- Closes the top or the floor of an electronics housing on a drone's leg. There are two housings, one each side.
- Datum: x outward from the plane of the leg's struts, y from the housing's middle; mm.
- It lies between two side plates whose inner faces are at y = ±61.1. It reaches from the back plate at x = 26.3 to the outer wall's outside at x = 112.
- M3 threads on its inner side: (30.3, ±42) and (107.1, ±42) in bars; at the top also (78, ±57.1) in blocks.
- On a floor, an antenna hangs by a 6.35 mm stud at (94, 52) or (94, −52), depending on the side.
- Also on a floor, a unit of up to 330 g is taped down, 40 × 90, centred on (70, 0). It needs air.
- 400 a year, in rain.

Four places need nearly the same plate, so I make one that serves them all. It carries every hole: six of 3.4 mm for the bars and blocks, and one of 6.6 mm for the antenna. Turned over, it puts the antenna on the other side. Holes that a place doesn't use stay open, which does no harm in a plate that is vented anyway.

On a floor there are no blocks, and only the two bars carry the sheet, 77 mm apart. The unit's 3.2 N midway between them gives 62 N mm on some 70 mm of sheet left beside the slots, or 6.4 MPa. Ten times that in a hard landing is still only a third of the 190 MPa or so at which 5052-H32 yields, so 0.91 mm sheet is enough for a 330 g unit. Laser-cut 5052 needs no tool, and the anodised surface stands the rain.

Ten slots in mirrored pairs let air through. Some lie under the unit and take away part of the tape's area, so its hold has to be tested. On a top, they also let rain fall on the unit. One housing holds a potted converter, which stands that; the other holds a video link in an ABS case with no rating against water. A closed top wouldn't keep it dry, as the housing's sides are slotted too. So I ask the video link's designer for a case and sockets to IPX4 or better, still within 40 × 90 and 330 g, before this plate goes over it; the plate keeps its slots for air. One corner carries an ear that stands 8 mm beyond the outer wall.

The model, in CadQuery:

```python
"""Housing lid."""

import cadquery as cq

PLATE = 2.28
SKIN = 0.91
CLEAR = {3: 3.4, 4: 4.5, 5: 5.5, 6: 6.6}
COLLAR_PAD = 24
HOUSING_OUT = 112
HOUSING_HALF = 62
HOUSING_BAR = 8
BAR_CROSS = (42, 30)
BLOCK_X = 78
LID_EAR = (8, 14)
STUB_AT = (94, 52)
STUB_STUD = (6.35, 9)
HOUSING_BACK = COLLAR_PAD + PLATE  # the inside of its back plate
HOUSING_X = (HOUSING_BACK + HOUSING_BAR / 2, HOUSING_OUT - SKIN - HOUSING_BAR / 2)  # the axes of its bars
HOUSING_IN = HOUSING_HALF - SKIN
BLOCK_Y = HOUSING_IN - HOUSING_BAR / 2
BLOCK_HOLES = [(BLOCK_X, y) for y in (BLOCK_Y, -BLOCK_Y)]
LID_HOLES = [(x, y) for x in HOUSING_X for y in (BAR_CROSS[0], -BAR_CROSS[0])]


def make_housing_lid():
    """The pierced top, with an ear at its outer corner toward +y; the same plate is the floor."""
    ear, root = HOUSING_OUT + LID_EAR[0], HOUSING_IN - LID_EAR[1]
    lid = (
        cq.Workplane("XY")
        .polyline([
            (HOUSING_BACK, -HOUSING_IN),
            (HOUSING_OUT, -HOUSING_IN),
            (HOUSING_OUT, root - LID_EAR[0]),
            (ear, root),
            (ear, HOUSING_IN),
            (HOUSING_BACK, HOUSING_IN),
        ])
        .close()
        .extrude(SKIN)
        .edges("|Z and (not (<X or <Y))")
        .fillet(5)
        .edges("|Z and (<X or <Y)")
        .fillet(1)
    )
    lid = lid.pushPoints(LID_HOLES + BLOCK_HOLES).circle(CLEAR[3] / 2).cutBlind(SKIN)
    lid = lid.pushPoints([STUB_AT]).circle((STUB_STUD[0] + 0.25) / 2).cutBlind(SKIN)
    for x, y, length, width, angle in ((88, 24, 40, 14, 35), (52, 36, 26, 15, 20), (70, 6, 12, 7, 0), (46, 12, 14, 8, 0), (74, 47, 12, 7, 0)):
        for s in (1, -1):
            lid = lid.pushPoints([(x, s * y)]).slot2D(length, width, -s * angle).cutBlind(SKIN)
    return lid


result = make_housing_lid()
```
